- The fixed jaw at the front of a bar clamp; users move it to the bar's other end, where it faces outward, with a screwdriver.
- Datum: cross screw on the bar's axis; X toward the work, Y up.
- Bar: 15 × 5 mm, edges R1.5, running through along X. A rivet head on it starts 19.4 mm from the screw, on the work side; at the bar's other end, on the side away from the work.
- Screw: M5 × 20 countersunk, 90°, across the bar; lock nut 8 mm across flats, up to 6.2 mm high, to be kept from turning.
- Pad: clips over a flange 31 × 15.5 × 2.6 mm, which starts 3 mm behind the pad's face. That face is at X 34, its tip at Y 69.5, leaning 1.4° toward the work at the tip.
- Load: 600 N on the pad at Y 51.75, pushing away from the work.
- Workshop use, glue and dust. 300,000 a year.

The load tips the jaw with 600 × 51.75 = 31,000 N·mm, and a sleeve round the bar has to take that. I make the sleeve 37 mm long, which just clears the rivet.

The jaw is one injection moulding in PA6-GF30. Above the sleeve it is a 3 mm web in the parting plane, with a 12 mm wide rim and slanting ribs, so it is deep but nowhere solid.

Two slides form the bar's slot and meet at the screw. Near the screw the slot fits with 0.1 mm play a side. From 8 mm out, the floor toward the work and the roof on the other side slope 1.5 degrees in all. These are the faces that the tipped bar presses on, and with the slope it lies along them and not on their ends.

The screw's head sinks into one side. On the other, a 13 mm boss with a hexagonal pocket keeps the nut from turning and shrouds the screw's tip.

CAD program (FreeCAD, mm):

```python
"""End jaw."""

from math import cos, radians, sin, tan
import FreeCAD as App
import Part
from FreeCAD import Vector

THROAT = 62
DRAFT = 1
SLIDE_DRAFT = 0.5
BAR_H = 15
BAR_T = 5
BAR_R = 1.5
JAW_HOLE_D = 5.5
SLEEVE_PLAY = 0.1
PAD_H = 35.5
PAD_Y = BAR_H / 2 + THROAT - PAD_H / 2
PAD_FLOOR = 3
TOE_IN = 1.4  # each pad leans in at its tip, so that play and flex bring the two parallel under load
FLANGE_T, FLANGE_H, FLANGE_W = 2.6, 31, 15.5
JAW_W, JAW_WEB, JAW_EDGE, BAY_R = 12, 3, 0.9, 1.2
END_FACE = 34
END_JAW = [(-18.5, 5), (-18.5, 15, 6), (2, 54.5, 5), (22, 65, 6), (29.5, 65), (29.5, 38.5), (25.5, 38.5, 2),
           (17, 23.5, 5), (17, 5)]
END_BAYS = [[(5, 53), (22.5, 62.5), (27, 62.5), (27, 41), (24.5, 41)],
            [(3.5, 51.5), (23, 39.5), (14.5, 24), (14.5, 14), (-7.5, 30.5)],
            [(-8.5, 28.5), (15, 11), (-17.5, 11)]]
SLEEVE = [(-18.5, 10.5), (-18.5, -9.5), (-13, -11.5), (13, -11.5), (18.5, -9.5), (18.5, 10.5)]
SLEEVE_W, SLEEVE_R, SLEEVE_EDGE = 16.5, 3.5, 3
SLEEVE_LIP = 15.5  # the wall under the bar ends square, short of the sleeve's corners
SLEEVE_LAND, SLEEVE_FLARE = 8, 1
SCREW_D = 5
SCREW_HEAD_D = 9.3
SCREW_HEAD_H = 2.7
SCREW_SUNK = 0.15
SCREW_LAND = SCREW_HEAD_H - (SCREW_HEAD_D - SCREW_D) / 2
NUT_AF = 8
NUT_SEAT = 5
NUT_BOSS_D, NUT_BOSS_TOP = 13, 12.5  # shrouds the nut and the screw's tip
HOLLOW_H, HOLLOW_W, SCREW_BOSS = 7, 9, 6.5  # the sleeve's walls are cored from both ends, but not at the screw
HOUSING_L = 65

ALONG_X = App.Placement(Vector(0, 0, 0), App.Rotation(Vector(1, 1, 1), 120))  # turns X to Y, Y to Z and Z to X


def outline(points, radius=0, z=0, inset=0):
    """A closed side view at height z, drawn in by inset.

    A corner is (x, y), rounded by radius, or (x, y, its own radius).
    """
    corners = [Vector(p[0], p[1], z) for p in points]
    radii = [p[2] if len(p) > 2 else radius for p in points]
    area = sum(a.x * b.y - b.x * a.y for a, b in zip(corners, corners[1:] + corners[:1]))
    arcs = []
    for i, corner in enumerate(corners):
        u = (corner - corners[i - 1]).normalize()
        v = (corners[(i + 1) % len(corners)] - corner).normalize()
        bend = u.cross(v).z * (1 if area > 0 else -1)  # positive at a convex corner
        tip = corner + (v - u) * (inset / bend)
        r = radii[i]
        if r:
            r += -inset if bend > 0 else inset
        half = u.getAngle(v) / 2
        middle = tip + (v - u).normalize() * (r / cos(half) - r)
        arcs.append((tip - u * (r * tan(half)), middle, tip + v * (r * tan(half)), r))
    edges = []
    for i, (start, middle, end, r) in enumerate(arcs):
        edges.append(Part.LineSegment(arcs[i - 1][2], start).toShape())
        if r:
            edges.append(Part.Arc(start, middle, end).toShape())
    return Part.Wire(edges)


def rectangle(width, height, x=0):
    """The corners of a rectangle centred on (x, 0)."""
    w, h = width / 2, height / 2
    return [(x - w, -h), (x + w, -h), (x + w, h), (x - w, h)]


def face_at(shape, z):
    """The flat end face at height z."""
    return min(shape.Faces, key=lambda face: abs(face.CenterOfMass.z - z))


def drafted(points, radius, start, end, angle=DRAFT, edge=0):
    """The outline drawn from Z = start to end, narrowing as it goes; edge rounds the narrow end."""
    inset = abs(end - start) * tan(radians(angle))
    wires = [outline(points, radius, start), outline(points, radius, end, inset)]
    part = Part.makeLoft(wires, True, True)
    if edge:
        part = part.makeFillet(edge, face_at(part, end).Edges)
    return part


def mirrored(half):
    """The half joined to its mirror image across the parting plane."""
    return half.fuse(half.mirror(Vector(0, 0, 0), Vector(0, 0, 1))).removeSplitter()


def both_sides(points, radius, width, edge=0):
    """The outline drafted to both sides of the parting plane."""
    return mirrored(drafted(points, radius, 0, width / 2, edge=edge))


def passage(width, height, radius, start, end, y=0):
    """A hole along X that a slide forms; it widens from start to end."""
    hole = drafted(rectangle(height, width, y), radius, start, end, -SLIDE_DRAFT)
    hole.Placement = ALONG_X
    return hole


def pad_place(face_x, way):
    """The middle of a pad's face, which leans about its tip; way: where along X its jaw lies."""
    return (App.Placement(Vector(face_x, PAD_Y + PAD_H / 2, 0), App.Rotation(Vector(0, 0, 1), way * TOE_IN))
            * App.Placement(Vector(0, -PAD_H / 2, 0), App.Rotation()))


def ribbed_jaw(rim, bays, face_x, way):
    """A jaw with bays between its ribs on both sides, and the flange for its pad."""
    flange = drafted(rectangle(FLANGE_T, FLANGE_H), 0.6, 0, FLANGE_W / 2, edge=0.4)
    flange.Placement = pad_place(face_x, way) * App.Placement(
        Vector(way * (PAD_FLOOR + FLANGE_T / 2), 0, 0), App.Rotation())
    half = drafted(rim, 1.2, 0, JAW_W / 2, edge=JAW_EDGE)
    for bay in bays:
        half = half.cut(drafted(bay, BAY_R, JAW_W / 2, JAW_WEB / 2, edge=0.9))
    top = face_at(half, JAW_W / 2)
    rims = [e for wire in top.Wires if not wire.isSame(top.OuterWire) for e in wire.Edges]
    half = half.makeFillet(0.5, rims)
    return mirrored(half.fuse(flange))


def flared_slot(way, reach):
    """The bar's slot from the screw to one end of the sleeve."""
    sections = []
    for x in (0, SLEEVE_LAND, reach):
        growth, flare = x * tan(radians(SLIDE_DRAFT)), max(0, x - SLEEVE_LAND) * tan(radians(SLEEVE_FLARE))
        play = SLEEVE_PLAY + growth
        section = rectangle(BAR_H + 2 * play + flare, BAR_T + 2 * play, -way * flare / 2)
        sections.append(outline(section, BAR_R + growth, way * x))
    slot = Part.makeLoft(sections, True, True)
    slot.Placement = ALONG_X
    return slot


def sleeve_slots(reach=HOUSING_L):
    """What the end jaw's two slides take out; they meet at the screw."""
    slots = []
    for way in (-1, 1):
        slots += [flared_slot(way, reach),
                  passage(HOLLOW_W, HOLLOW_H, 1, way * SCREW_BOSS, way * reach),
                  passage(BAR_T + 1, BAR_H, 1, way * SLEEVE_LIP, way * reach, y=-BAR_H / 2)]
    return slots


nut_boss_h = NUT_BOSS_TOP - NUT_SEAT
nut_boss = Part.makeCone(
    NUT_BOSS_D / 2, NUT_BOSS_D / 2 - nut_boss_h * tan(radians(DRAFT)), nut_boss_h,
    Vector(0, 0, -NUT_SEAT), Vector(0, 0, -1))
nut_boss = nut_boss.makeFillet(0.8, face_at(nut_boss, -NUT_BOSS_TOP).Edges)

jaw = ribbed_jaw(END_JAW, END_BAYS, END_FACE, -1)
jaw = jaw.fuse(both_sides(SLEEVE, SLEEVE_R, SLEEVE_W, SLEEVE_EDGE)).removeSplitter()
jaw = jaw.fuse(nut_boss).removeSplitter()
for slot in sleeve_slots():
    jaw = jaw.cut(slot)

hole_r, sink_r = JAW_HOLE_D / 2, SCREW_HEAD_D / 2 + SCREW_SUNK
sink_z = SLEEVE_W / 2 - SCREW_LAND
profile = [(0, SLEEVE_W), (sink_r, SLEEVE_W), (sink_r, sink_z),
           (hole_r, sink_z - (sink_r - hole_r)), (hole_r, -SLEEVE_W), (0, -SLEEVE_W), (0, SLEEVE_W)]
screw_hole = Part.Face(Part.makePolygon([Vector(x, 0, z) for x, z in profile])).revolve(
    Vector(0, 0, 0), Vector(0, 0, 1), 360)
jaw = jaw.cut(screw_hole)

nut_r = (NUT_AF / 2 + 0.1) / cos(radians(30))
pocket = [(nut_r * cos(radians(a)), nut_r * sin(radians(a))) for a in range(0, 360, 60)]
jaw = jaw.cut(drafted(pocket, 0, -NUT_SEAT, -SLEEVE_W, -SLIDE_DRAFT))

result = jaw
Part.show(result)
```
